In an oil skimmer's arm, a sliding member carries the lower pulley's fork and keeps the belt tight.

Datum: the fork's top face, z up along the arm.

- Tube: bore 13 H7, from z 109.5 to a plate that closes it at z 239.5.
- Spring under that plate: 12 mm outside, 9.6 inside, 58 mm long when fitted, 29 mm solid. It pushes this part down.
- Upward travel of 20 mm, stopped before the spring goes solid.
- Guide: a bush 4 mm long on an M4 screw, at z 164, runs in a slot through the tube's wall (radius 6.5 to 9). The screw must clamp the bush and not the tube.
- Fork: a hole of 8.2 mm through 2.5 mm sheet, with a flat 2.6 mm from its axis, on the guide's side. The fork is TIG-welded to this part. The pulley must sit square to the guide.
- Knock: 50 N sideways, 27.5 mm below the datum.
- Runs in oily coolant; 1,500 a year.

One turned piece of 304 bar does four jobs along its length.

- **Slide:** 12.92 mm, centreless ground, so 0.08 mm of play. With 72 mm inside the tube it stays steady. Where it leaves the tube, the knock gives 50 × 137 / 212 mm³ = 32 MPa.
- **Spring seat and stop:** the shoulder lies at 181.5 mm, 58 mm under the plate. Above it, a 9 mm pin guides the coil from inside. The pin is 38 mm long, so it meets the plate after 20 mm of lift, with the spring still 9 mm from solid.
- **Guide seat:** a flat 5.5 mm from the axis, tapped M4. The bush then ends at 9.5 mm, half a millimetre outside the tube, and the screw's head clamps the bush alone.
- **Spigot:** 8 mm, with a flat that fits the fork's hole one way round.

Both flats are milled in one set-up, so that they agree. They don't set the pulley square by themselves: the play in the fork's hole lets the fork turn by almost 4° either way. A jig must hold the pulley's axle square to the guide seat while the fork is welded on.

The part in OpenSCAD (millimetres):

```openscad
// Slide rod.

$fn = 96;

FORK_T = 2.5;
MOUNT_Z = 286;
TAIL_FLANGE = 38;
TAIL_Z = TAIL_FLANGE / 2;
TUBE_BORE = 13;
FORK_H = 27.5;
ROD_D = TUBE_BORE - 0.08;
ROD_EDGE = 0.5;
ROD_Z = TAIL_Z + FORK_H;
GUIDE_Z = 210.5;
SEAT_Z = 228;
ROD_FLAT = 5.5;
ROD_FLAT_L = 8;
SPIGOT_D = 8;
SPIGOT_FLAT = 2.5;
LIFT = 20;
SPRING_L = MOUNT_Z - SEAT_Z;
// guides the spring and ends the lift
PIN_D = 9;
PIN_L = SPRING_L - LIFT;
CENTRE_HOLE = 2;

eps = 0.01;

// rod and spring pin, with the centre hole in the pin's end
module body() {
    seat = SEAT_Z - ROD_Z;
    top = seat + PIN_L;
    rotate_extrude()
        polygon([
            [0, 0],
            [ROD_D / 2, 0],
            [ROD_D / 2, seat - ROD_EDGE],
            [ROD_D / 2 - ROD_EDGE, seat],
            [PIN_D / 2, seat],
            [PIN_D / 2, top - ROD_EDGE],
            [PIN_D / 2 - ROD_EDGE, top],
            [CENTRE_HOLE * tan(30), top],
            [0, top - CENTRE_HOLE]
        ]);
}

module spigot() {
    difference() {
        rotate_extrude()
            polygon([
                [0, -FORK_T],
                [SPIGOT_D / 2 - ROD_EDGE, -FORK_T],
                [SPIGOT_D / 2, -FORK_T + ROD_EDGE],
                [SPIGOT_D / 2, eps],
                [0, eps]
            ]);
        translate([-SPIGOT_FLAT - SPIGOT_D, -SPIGOT_D / 2, -FORK_T - eps])
            cube([SPIGOT_D, SPIGOT_D, FORK_T + 3 * eps]);
    }
}

difference() {
    union() {
        body();
        spigot();
    }
    translate([0, 0, GUIDE_Z - ROD_Z]) {
        // seat of the guide bush
        translate([-ROD_FLAT - ROD_D, -ROD_D / 2, -ROD_FLAT_L / 2])
            cube([ROD_D, ROD_D, ROD_FLAT_L]);
        // M4
        rotate([0, 90, 0])
            cylinder(r = 2, h = 2 * ROD_D, center = true);
    }
}
```
